We need a reinforcement where each landing leg meets a drone's belly, a 2 mm phenolic sheet. It fills the 2 mm gap between the belly's underside and the leg's socket.

Take the middle of the socket's four screws as datum, x outboard, y along the aircraft:
- Four M4 screws pass through at x = ±9, y = ±16.5.
- The socket's flange meets the pad in an oval, 48.5 mm along x and 46 mm along y, centred at x = -1.5.
- A 2 mm spar stands on the belly's upper side, along y, at x = -39.3.
- An M3 screw for a deck post passes at x = -33.3, y = 21.
- The leg's post, of aluminium, stands on the belly's upper side, centred on the datum. The same four screws clamp its 45 mm flange. It is bolted to the top deck, 62 mm above the belly, and hands the leg's moment to both decks.

A hard landing puts 570 N upward and 75 N m about y into this joint. The belly must not crack between socket and spar. There are four legs, in mirrored positions, and one piece should serve them all. Make 120 a year.

The weak place is the single 2 mm sheet between socket and spar, so the pad has to bridge it. I use the belly's own phenolic laminate, 2 mm thick. Once the two are bonded, 4 mm has four times the section modulus of 2 mm.

That wouldn't bear the 75 N m: over 60 mm of width it makes 75,000 / 160 = 470 MPa, and phenolic laminate breaks at little over 100. The leg's post takes this moment, as a pair of forces of about 1.2 kN in the planes of the two decks. The pad is there for the 570 N. Between the post's flange and the spar 15.8 mm of sheet are free, and the post keeps the socket upright, so the sheet bends with 570 x 15.8 / 2 = 4,500 N mm. Over the flange's 45 mm that is 150 MPa in one layer, which would crack, and 38 MPa in two.

The piece is 76 mm long. Its outboard end is rounded to follow the socket's flange. Inboard it widens to 60 mm and runs 12 mm past the spar's far face, so the load reaches the spar before the section drops back to one layer. The tail's corners have a 10 mm radius.

Four 4.3 mm holes take the socket's screws and one 3.2 mm hole the deck post's. The sheet is flat and has no face of its own, so turning it over gives the mirrored hand, and one routed outline fits all four legs.

CAD program (CadQuery, mm):

```python
"""Leg pad. Origin in the middle of the socket's four screws, at half the pad's thickness. It doubles the belly from the socket to beyond the spar; the same piece, turned over, fits all four legs."""

from math import cos, radians, sin
import cadquery as cq

SIDES = (1, -1)
CLEAR = {3: 3.2, 4: 4.3, 5: 5.3, 6: 6.4}


def corners(half_x, half_y, x=0, y=0):
    return [(x + a * half_x, y + b * half_y) for a in SIDES for b in SIDES]


PLATE = 2
Z_MID, BODY_GAP = 453, 62
Z_FLOOR = Z_MID - BODY_GAP / 2
Z_BELLY = Z_FLOOR - PLATE
SPAR_X = 139
SPAR_POST_X, PAD_POST_Y = SPAR_X + 6, 135
TRACK, LEG_Y, LEG_LEAN = 624, 114, 18.5
CAP_D = 28
SKID_Z = CAP_D / 2
Z_PAD, PAD_D, PAD_TAIL = Z_BELLY - PLATE, 48, (126, 150, 60)  # a second layer above each socket, which runs in under the spar: from x, to x, length
LEG_TOP = (Z_PAD - SKID_Z) / cos(radians(LEG_LEAN))
SOCKET_X = TRACK / 2 - LEG_TOP * sin(radians(LEG_LEAN))
SOCKET_SHIFT = 1.5
SOCKET_PATTERN = corners(9, 16.5)

post_x, (inner, outer, long) = SOCKET_X + SOCKET_SHIFT, PAD_TAIL
pad = (
    cq.Workplane("XY")
    .polyline([(inner - post_x, -long / 2), (outer - post_x, -long / 2), (PAD_D / 2, 2 - PAD_D / 2), (PAD_D / 2, PAD_D / 2 - 2), (outer - post_x, long / 2),
               (inner - post_x, long / 2)])
    .close()
    .extrude(PLATE / 2, both=True)
)
pad = pad.edges("|Z").edges(">X").fillet(PAD_D / 2)
pad = pad.edges("|Z").edges("<X").fillet(10)

result = (
    pad.faces(">Z").workplane(origin=(0, 0, 0))
    .pushPoints(SOCKET_PATTERN)
    .hole(CLEAR[4])
    .faces(">Z").workplane(origin=(0, 0, 0))
    .pushPoints([(SPAR_POST_X - post_x, PAD_POST_Y - LEG_Y)])
    .hole(CLEAR[3])
)
```
